A robot's launcher head tilts on a 16 mm shaft, and a linear actuator behind the shaft swings it through 55 degrees. Two of your plates, 35 mm apart, form the lever between them. With the head level and the shaft's centre as datum, the actuator's 6.35 mm pivot screw lies 50.8 mm aft and 33 mm up. Outside each plate sits a hub with a 55 mm flange, pinned to the shaft; it has six M4 clearance holes on a 44 mm circle, the first 30 degrees above the aft direction. The screws pass through hub and plate into six threaded spacers, 8 mm across and 35 mm long, that stand between the plates. Plate and hub are threaded on the shaft together before they are joined. The actuator pushes or pulls up to 620 N, shared by both plates. Play at either hole shows up at the muzzle. Two plates a year, dry indoor use.

Play is the enemy here, more than stress. The plate is laser cut from 4.8 mm 6061-T6, and the two holes that matter, 16 mm for the shaft and 6.35 mm for the pivot, are then reamed. The reamed bore also centres the plate before its screws go in, so the six M4 holes can stay at 4.5 mm.

Each plate takes 310 N. On the pivot that is 310 / (6.35 x 4.8) = 10 MPa. The lever is 60.6 mm, so the torque is 19 N m, and each of the six screws passes about 140 N to the hub.

A 55 mm disc matches the hub's flange, and a broad web runs from it to the pivot. The thinnest metal beside the pivot hole is 4.5 mm. The web also runs up to a blunt tip 63 mm above the shaft.

The model, in FreeCAD:

```python
"""Crank plate."""

import math

import FreeCAD as App
import Part
from FreeCAD import Vector


def polar(r, angle):
    return Vector(r * math.cos(math.radians(angle)), r * math.sin(math.radians(angle)), 0)


def ring(r, count, first=0):
    return [polar(r, first + 360 * k / count) for k in range(count)]


PLATE = 4.8
CLEAR = {2: 2.4, 3: 3.4, 4: 4.5, 5: 5.5, 6: 6.6, 8: 9}
MODULE_RAIL_Y = 50.8
TILT_SHAFT = 16
CRANK_FLANGE_D = 55
CRANK_SCREWS = ring(22, 6, 30)
CRANK_EYE, CRANK_TIP, CRANK_EYE_R = Vector(MODULE_RAIL_Y, 33, 0), Vector(6, 63, 0), 10
PIVOT_PIN = 6.35

r = CRANK_FLANGE_D / 2
eye_corner = CRANK_EYE + Vector(1.6 * CRANK_EYE_R, 0, 0)
tip_right = CRANK_TIP + Vector(6, 0, 0)
tip_left = CRANK_TIP - Vector(6, 0, 0)

# The lower side starts on the flange at -45 degrees, cuts a shallow chord
# and leaves the flange circle at flange_exit.
start = polar(r, -45)
direction = (eye_corner - start).normalize()
flange_exit = start - direction * (2 * start.dot(direction))
flange_end = polar(r, 135)

profile = Part.Wire([
    Part.Arc(flange_end, polar(r, 225), flange_exit).toShape(),
    Part.LineSegment(flange_exit, eye_corner).toShape(),
    Part.LineSegment(eye_corner, tip_right).toShape(),
    Part.LineSegment(tip_right, tip_left).toShape(),
    Part.LineSegment(tip_left, flange_end).toShape(),
])
plate = Part.Face(profile).extrude(Vector(0, 0, PLATE))


def upright_edges(shape, corners):
    """The vertical edges of the plate that stand on the given corners."""
    middles = [c + Vector(0, 0, PLATE / 2) for c in corners]
    return [e for e in shape.Edges if any((e.CenterOfMass - m).Length < 1e-3 for m in middles)]


plate = plate.makeFillet(CRANK_EYE_R, upright_edges(plate, [eye_corner]))
plate = plate.makeFillet(3, upright_edges(plate, [tip_right, tip_left]))

below = Vector(0, 0, -1)
holes = [Part.makeCylinder(TILT_SHAFT / 2, PLATE + 2, below)]
holes += [Part.makeCylinder(CLEAR[4] / 2, PLATE + 2, p + below) for p in CRANK_SCREWS]
holes.append(Part.makeCylinder(PIVOT_PIN / 2, PLATE + 2, CRANK_EYE + below))

result = plate.cut(holes)
Part.show(result)
```
